Vacuum reaches a panel gripper's hollow beam through this connector, 600 a year. The beam's top is 70 mm wide. It has a 22 mm inlet 21 mm to one side of its centreline and two M6 threads on that line, 32 mm before and behind the inlet. The hose arrives level, from the side away from the inlet, on a bonded tail whose spigot is 44 mm across and 18 mm long, with a 68 mm collar behind it. The joint must be airtight in dusty air, and the screws have to be reached from above.

The air has to turn a corner from a level hose into the beam. A solid block with two holes that meet does this without a weld or a leak. I saw it from 80 x 70 mm flat bar in 6061, 90 mm long, and drill and bore it from three sides.

The 44 mm bore enters at 52 mm height, so the tail's collar clears the beam by 18 mm and still lies wholly on the block's face. It runs 60 mm deep and meets the 22 mm hole that comes up from the beam's inlet.

The two M6 screws pass either side of the bore. Wells 11 mm wide sink their heads to a 45 mm foot, which keeps the screws at 55 mm. That leaves 4.5 mm between each well and the bore, enough for vacuum.

Elastic sealant closes the joint between block and beam.

The model, in build123d:

```python
"""Port block."""

import math
from typing import NamedTuple
from build123d import *

LEAD_IN = 0.8
DRILL_POINT = 140
FINE = 1.5  # pitch of plugs, ports and glands
G_QUARTER = 13.16  # ISO 228 G1/4
PITCH = {3: 0.5, 4: 0.7, 5: 0.8, 6: 1, 8: 1.25, 10: 1.5, 12: 1.75, G_QUARTER: 1.337, 16: 2, 20: 2.5, 24: 3}
TAP_DRILL = {3: 2.5, 4: 3.3, 5: 4.2, 6: 5, 8: 6.8, 10: 8.5, 12: 10.2, G_QUARTER: 11.8, 16: 14, 20: 17.5, 24: 21}
CLEAR = {3: 3.4, 4: 4.5, 5: 5.5, 6: 6.6, 8: 9, 10: 11, 12: 13.5, 16: 17.5, 20: 22, 24: 26}
VACUUM_X = 21
VACUUM_INLET = 22
PORT_BLOCK = (70, 80, 90)
BLOCK_FOOT = 45
UP = (0, 0, 1)
DOWN = (0, 0, -1)
LEFT = (0, 1, 0)
FRONT = (1, 0, 0)
REAR = (-1, 0, 0)
CENTRE = ((0, 0),)
STANDING = (Align.CENTER, Align.CENTER, Align.MIN)


def facing(way, x=0, y=0, z=0):
    """The plane at that point that looks the given way."""
    return Plane((x, y, z), x_dir=LEFT if way[0] else FRONT, z_dir=way)


def corners(w, h):
    return [(-w / 2, -h / 2), (w / 2, -h / 2), (w / 2, h / 2), (-w / 2, h / 2)]


class Holes(NamedTuple):
    """Holes in a face: drilled, tapped, reamed, bored or flat-bottomed."""
    name: str
    face: Plane
    kind: str
    d: float
    depth: float
    at: tuple = CENTRE
    rise: float = 0
    tip: float = DRILL_POINT
    fine: bool = False
    spare: float = 2  # drilled beyond the reamer

    def pitch(self):
        return FINE if self.fine else PITCH.get(self.d)

    def drill(self):
        """Diameter and full depth of the drill that goes first."""
        if self.kind == "tap":
            return self.d - FINE if self.fine else TAP_DRILL[self.d], self.depth + 2 * self.pitch()
        return {"ream": (self.d - 0.3, self.depth + self.spare), "bore": (round(self.d) - 0.5, self.depth)}.get(self.kind, (self.d, self.depth))

    def point(self):
        return 0 if self.kind in ("flat", "bore") else self.drill()[0] / 2 / math.tan(math.radians(self.tip / 2))

    def profile(self):
        (d, depth), r = self.drill(), self.d / 2
        core = [(d / 2, -depth), (d / 2, -self.depth)] if depth > self.depth else [(d / 2, -depth)] * (self.kind == "ream")
        mouth = [(r, -LEAD_IN), (r + LEAD_IN, 0)] if self.kind in ("ream", "bore") and not self.rise else [(r, self.rise)]
        return [(0, -depth - self.point()), *core, (r, -self.depth), *mouth, (0, self.rise)]


class Flat(NamedTuple):
    """A milled rectangle with round corners, from `rise` above the face to `depth` below it."""
    name: str
    face: Plane
    size: tuple
    radius: float
    depth: float = 0
    rise: float = 0
    at: tuple = CENTRE


class Pocket(NamedTuple):
    """A milled recess of any outline, so wide and deep."""
    name: str
    face: Plane
    shape: Face
    width: float
    depth: float
    at: tuple = CENTRE


def turned(profile, relief=None):
    """The solid that a half section of (radius, z) points sweeps about z; the corners in a thread's relief are rounded."""
    with BuildPart() as part:
        with BuildSketch(Plane.XZ) as half:
            Polygon(*profile, align=None)
            if relief:
                fillet([v for v in half.vertices() if math.isclose(2 * v.X, relief[0])], relief[2])
        revolve(axis=Axis.Z)
    return part.part


def machine(features):
    """Cuts seats and holes from the part being built."""
    for feature in features:
        if isinstance(feature, Flat):
            cutter = Solid.extrude(Pos(0, 0, -feature.depth) * outline(corners(*feature.size), feature.radius), (0, 0, feature.depth + feature.rise))
        elif isinstance(feature, Pocket):
            cutter = Solid.extrude(feature.shape, (0, 0, -feature.depth))
        else:
            cutter = turned(feature.profile())
        add([feature.face.location * Pos(*point) * cutter for point in feature.at], mode=Mode.SUBTRACT, clean=False)


def outline(points, radius=0):
    """A polygon with rounded corners."""
    area = sum(a[0] * b[1] - b[0] * a[1] for a, b in zip(points, [*points[1:], points[0]]))
    with BuildSketch() as sketch:
        Polygon(*(points if area > 0 else points[::-1]), align=None)
        if radius:
            fillet(sketch.vertices(), radius)
    return sketch.sketch.face()


PORT_SCREWS = (-32, 32)
PORT_HEIGHT = 52
PORT_FACE = facing(REAR, -PORT_BLOCK[0] / 2, 0, PORT_HEIGHT)
PORT_BLOCK_CUTS = [Holes("outlet", facing(DOWN), "drill", VACUUM_INLET, PORT_HEIGHT, [(VACUUM_X, 0)]), Holes("screw holes", facing(DOWN), "drill", CLEAR[6], BLOCK_FOOT + 2, [(0, y) for y in PORT_SCREWS]),
                   Holes("screw wells", facing(UP, z=PORT_BLOCK[2]), "flat", 11, PORT_BLOCK[2] - BLOCK_FOOT, [(0, y) for y in PORT_SCREWS]), Holes("hose tail seat", PORT_FACE, "bore", 44, 60)]

with BuildPart() as block:
    Box(*PORT_BLOCK, align=STANDING)
    machine(PORT_BLOCK_CUTS)

result = block.part
```
